An incubator's chamber stands in a closed box through which a fan drives warm air. I'd like you to design the box's roof. Depths are from the cabinet's front face, heights from the bench.

The box's side walls have their inner faces 574 mm apart and end 763 mm up. Its front wall's rear face is 25.5 mm deep. Its back wall's rear face is 553 mm deep, and insulation begins at 554 mm. Front and back wall both end at 761 mm; their side returns reach up to 747 mm. Above the roof, insulation begins at 764 mm. The chamber's top is at 741 mm, and air must flow between.

The air is at 37 °C in daily use and a little over 180 °C during sterilising. A cut-out acts at 250 °C. The roof carries only itself, nobody sees it, and little air should leak at its edges. Plan for 1,500 a year.

The roof must shut the box on four sides with hot air beneath it and 1 mm of free height above. A tray with its flanges turned down does that: the top stays flat at 763 mm, and every edge laps a wall.

I use 1 mm galvanised sheet, laser cut, folded and spot welded. It needs no paint. Its zinc bears about 200 °C for long periods, and only a fault brings the cut-out's 250 °C.

The tray is 574 mm wide and 528.5 mm deep. Its front flange lies against the inside of the front wall. Its rear flange goes outside the back wall, in the 1 mm before the insulation. The side flanges lie inside the side walls.

All flanges are 14 mm. That gives 12 mm of flat for the welds, and they end 749 mm up, 2 mm above the returns of the front and back walls. Between the roof's underside and the chamber, 762 - 741 = 21 mm stays open for the air.

CAD program (build123d, mm):

```python
"""Jacket deck, drawn upside down: z = 0 is its top face, which lies 763 above the bench, and its flanges point up. y is the depth from the cabinet's front face."""

from build123d import *

WIDTH = 680
SHEET = 1
POST_T = 2.5
HALF, POST_BACK = WIDTH / 2, SHEET + POST_T
MAT = 50
THIN_MAT = 20
MAT_PLAY = 1
MAT_X = HALF - SHEET - MAT
JACKET_X = MAT_X - MAT_PLAY
JACKET_FRONT, JACKET_BACK = POST_BACK + MAT_PLAY + THIN_MAT, 552
PARTITION = JACKET_BACK + 2 * SHEET + MAT
CORNER = (Align.MIN, Align.MIN, Align.MIN)


def block(first, second, mode=Mode.ADD):
    with Locations(tuple(map(min, first, second))):
        Box(*[abs(a - b) for a, b in zip(first, second)], align=CORNER, mode=mode)


def flange(start, width, t, *legs, r=None):
    """Sheet that runs on along x from start. Each leg is a bend (+ is up, inner radius r, or t by default) and a straight length."""
    r = r or t
    with BuildPart() as strip:
        for angle, length in legs:
            centre = r + t if angle > 0 else -r
            if angle:
                with BuildSketch(Plane(start * Pos(0, 0, t / 2) * Rot(0, 90, 0))):
                    Rectangle(t, width)
                revolve(axis=Axis((0, 0, centre), (0, -angle, 0)).located(start), revolution_arc=abs(angle))
                start = start * Pos(0, 0, centre) * Rot(0, -angle, 0) * Pos(0, 0, -centre)
            if length:
                with Locations(start):
                    Box(length, width, t, align=(Align.MIN, Align.CENTER, Align.MIN))
                start = start * Pos(length, 0)
    return strip.part


def tray(place, w, h, t, heights, spans=(0, 0, 0, 0)):
    """A panel of w x h outside, with flanges of these heights at +x, +y, -x and -y (negative: downward)."""
    reach = [size / 2 - 2 * t * bool(height) for size, height in zip((w, h, w, h), heights)]
    with BuildPart() as panel:
        block((-reach[2], -reach[3], 0), (reach[0], reach[1], t))
        for k, (height, span) in enumerate(zip(heights, spans)):
            if height:
                left, right = reach[(k + 1) % 4], reach[k - 1]
                start = Rot(0, 0, 90 * k) * Pos(reach[k], 0 if span else (left - right) / 2)
                add(flange(start, span or left + right, t, (90 if height > 0 else -90, abs(height) - 2 * t)))
    with BuildPart() as placed, Locations(place):
        add(panel.part)
    return placed.part


first, last = JACKET_FRONT + SHEET, PARTITION - MAT

result = tray(Pos(0, (first + last) / 2), 2 * (JACKET_X - SHEET), last - first, SHEET, (14, 14, 14, 14))
```
